Two neighbouring battery cells are joined in series by this conductor, laser-welded to their flat aluminium terminals. Take the point midway between the terminals as datum: they lie at x = ±15.5 mm, and the welder needs a bare 18 mm circle and a view of the terminal at each. A sensing tab 7 mm wide rests on top at x = 13 or -13, from y = -12.5 to -19. The next conductor in the line is centred 62 mm away and must stay at least 8 mm clear. It carries 100 A with at most 0.25 W lost, while the cells shift by up to 0.2 mm. It is laid on jig pins and must go on only one way round; 1.3 million are needed a year.

At 0.25 W and 100 A the bar may have 0.025 mΩ. Aluminium 1350 conducts well, is light and welds to the terminals. With a 33 mm width, 1.5 mm of thickness gives 0.019 mΩ, while 1 mm would give 0.029 and fail.

The width isn't centred: 19 mm on the tab's side, so that the tab clears the weld circle, and 14 mm on the other. The length of 53 mm leaves 9 mm to the next bar.

A cross arch between the terminals takes up cell movement. Its inner radius is 2.5 mm, more than one thickness, so it forms without cracking in a progressive die. It yields rather than springs, so its fatigue life needs a test.

A 4 mm hole shows each terminal. Two jig holes on a diagonal, 3 and 2 mm, stop a turned bar from going on. They lie outside the weld circles, towards the bar's ends, where little current flows.

The part in CadQuery (millimetres):

```python
"""Series bar."""

import math
import cadquery as cq

CELL_PITCH = 31
BAR_T = 1.5
BAR_L, BAR_BACK, BAR_FRONT, BAR_R = 53, 14, 19, 2  # back and front from the terminal; the front is the sensing tab's side
SIGHT_D = 4
BAR_JIG_D = {-1: 3, 1: 2}  # front and back differ, so a turned bar does not go on the jig's pins
BAR_JIG = (20.5, 9.5)
ARCH_RISE, ARCH_R = 5, 2.5  # flanks at 45 degrees, to where they would meet
BAR_W = BAR_BACK + BAR_FRONT

# The sharp-cornered section, with the sheet's thickness square to each flank
foot = BAR_T / 2 * math.tan(math.radians(22.5))
crest = BAR_T / 2 * math.sqrt(2)
mid_z = BAR_T / 2 + ARCH_RISE
section = [
    (-BAR_L / 2, 0),
    (-ARCH_RISE + foot, 0),
    (0, mid_z - crest),
    (ARCH_RISE - foot, 0),
    (BAR_L / 2, 0),
    (BAR_L / 2, BAR_T),
    (ARCH_RISE + foot, BAR_T),
    (0, mid_z + crest),
    (-ARCH_RISE - foot, BAR_T),
    (-BAR_L / 2, BAR_T),
]


def at_arch(edge):
    return abs(edge.Center().x) < 2 * ARCH_RISE


def inside_bend(edge):
    return BAR_T / 2 < edge.Center().z < ARCH_RISE


bar = cq.Workplane("XZ", origin=(0, BAR_BACK, 0)).polyline(section).close().extrude(BAR_W)

# Inside and outside of the three bends
bar = bar.edges("|Y").filter(lambda e: at_arch(e) and inside_bend(e)).fillet(ARCH_R)
bar = bar.edges("|Y").filter(lambda e: at_arch(e) and not inside_bend(e)).fillet(ARCH_R + BAR_T)

# Corners of the plan
bar = bar.edges("|Z").fillet(BAR_R)

# Sight holes and jig holes
top = cq.Workplane("XY", origin=(0, 0, BAR_T))
bar = bar.copyWorkplane(top).pushPoints([(s * CELL_PITCH / 2, 0) for s in (-1, 1)]).hole(SIGHT_D)
for s, d in BAR_JIG_D.items():
    bar = bar.copyWorkplane(top).pushPoints([(s * BAR_JIG[0], s * BAR_JIG[1])]).hole(d)

result = bar
```
